This gland closes the front of an oil cylinder at 7 MPa, guides and seals its 12 mm rod, and stops the piston at 24 mm with up to 2,200 N. From the body's front face inward, the body offers an M22 × 1 thread 9.5 mm deep, then a 20 mm bore from 11.9 mm, into which an oil port opens between 15.6 and 24.4 mm; outside, a foot 5 mm thick is centred by its 26 mm hole. The gland takes a bush 12 × 14 × 15 mm, a stiff U-ring 12 × 17 × 4 mm, its 3.3 mm long retainer with a 17.9 mm flange, a snap ring for an 18 mm bore and a wiper 12 × 20 × 4 mm, and chips and coolant reach its nose; the yearly need is 600.

A stiff 12 mm U-ring is hard to fold into a closed groove, so the seal housing is open toward the nose: wiper seat, 18 mm mouth with the snap ring's groove, a cone, then the 17 mm seal bore. The seal slides in straight.

The gland is turned from 6061-T6 and anodised. Its thread ends at 8 mm, ahead of the O-ring groove at 12.5 mm. The ring stands 20.6 mm across and passes the body's 21 mm thread crests untouched.

Behind the O-ring the outside drops to 17.5 mm, so oil from the port flows round it. The end face takes the piston on about 66 mm², or 33 MPa, and a slot 3 mm wide lets oil across it for the return.

The 25.95 mm nose centres the foot, and its six flats, 24 mm across, take a socket.

The part in CadQuery (millimetres):

```python
"""Gland. A ring screwed in by a fine thread, which ends before its O-ring and the port. The rod seal's housing is open toward the nose."""

import math
import cadquery as cq

BORE = 20
M22F = (22, 1, 21)
EDGE = 0.3
LEAD_IN, LEAD_ANGLE = 0.5, 30  # cones that ease the seals into the bore
LEAD_L = LEAD_IN / math.tan(math.radians(LEAD_ANGLE))
SPIGOT_D = 19.92
STATIC_ROOT = 17.6
STATIC_W = 2
NOSE_D, NOSE_L = 25.95, 7
NOSE_AF, NOSE_FLAT_L = 24, 4  # six flats for a socket
GLAND_L, GLAND_THREAD_L, GLAND_GROOVE_X, GLAND_NECK_X, NECK_D = 24, 8, 12.5, 16.5, 17.5
GLAND_RELIEF_D, GLAND_RELIEF_W, THROAT_D = 20.5, 2, 12.2
OIL_SLOT_W, OIL_SLOT_DEPTH = 3, 0.5  # across the stop face, so that the oil reaches the whole piston there
WIPER_D = 20
WIPER_W = 4
PACKING_D = 17
PACKING_X = 2.5
PACKING_W = 4.5
MOUTH_D = 18
SNAP_X = -2
SNAP_GROOVE_D = 18.5
SNAP_GROOVE_W = 1.3
BUSH_D = 14
BUSH_X = 8.5


def half_section(*steps):
    """The half section of a round piece about X, from (x, diameter) corners."""
    return cq.Workplane("XY").polyline([(x, d / 2) for x, d in steps]).close()


def groove(x, width, d_from, d_to):
    """The half section of a groove or seat about X."""
    return half_section((x, d_from), (x + width, d_from), (x + width, d_to), (x, d_to))


outside = half_section((-NOSE_L, THROAT_D), (-NOSE_L, NOSE_D - 2 * LEAD_IN), (-NOSE_L + LEAD_IN, NOSE_D), (0, NOSE_D), (0, M22F[0]),
                       (GLAND_THREAD_L - M22F[1], M22F[0]), (GLAND_THREAD_L, SPIGOT_D), (GLAND_NECK_X - EDGE, SPIGOT_D),
                       (GLAND_NECK_X, SPIGOT_D - 2 * EDGE), (GLAND_NECK_X, NECK_D), (GLAND_L, NECK_D), (GLAND_L, THROAT_D))
seat = half_section((BUSH_X, 0), (BUSH_X, BUSH_D), (GLAND_L - LEAD_IN, BUSH_D), (GLAND_L, BUSH_D + LEAD_IN), (GLAND_L, 0))
wiper_x, floor_x = WIPER_W - NOSE_L, PACKING_X + PACKING_W
housing = half_section((-NOSE_L, 0), (-NOSE_L, WIPER_D + 2 * EDGE), (EDGE - NOSE_L, WIPER_D), (wiper_x, WIPER_D), (wiper_x, MOUTH_D + 2 * EDGE),
                       (wiper_x + EDGE, MOUTH_D), (0, MOUTH_D), (LEAD_L, PACKING_D), (floor_x, PACKING_D), (floor_x, 0))

gland = outside.revolve(360, (0, 0, 0), (1, 0, 0))
for cut in (seat, housing,
            groove(0, GLAND_RELIEF_W, GLAND_RELIEF_D, NOSE_D),  # thread relief
            groove(GLAND_GROOVE_X, STATIC_W, STATIC_ROOT, BORE),  # O-ring
            groove(SNAP_X, SNAP_GROOVE_W, 0, SNAP_GROOVE_D)):  # snap ring
    gland = gland.cut(cut.revolve(360, (0, 0, 0), (1, 0, 0)))

corner_r = NOSE_AF / 2 / math.cos(math.radians(30))
corners = [(corner_r * math.cos(math.radians(a)), corner_r * math.sin(math.radians(a))) for a in range(30, 390, 60)]
flats = cq.Workplane("YZ", origin=(-NOSE_L, 0, 0)).circle(NOSE_D).polyline(corners).close().extrude(NOSE_FLAT_L)
oil_slot = cq.Workplane("YZ", origin=(GLAND_L, 0, 0)).rect(OIL_SLOT_W, BORE).extrude(-OIL_SLOT_DEPTH)

result = gland.cut(flats).cut(oil_slot)
```
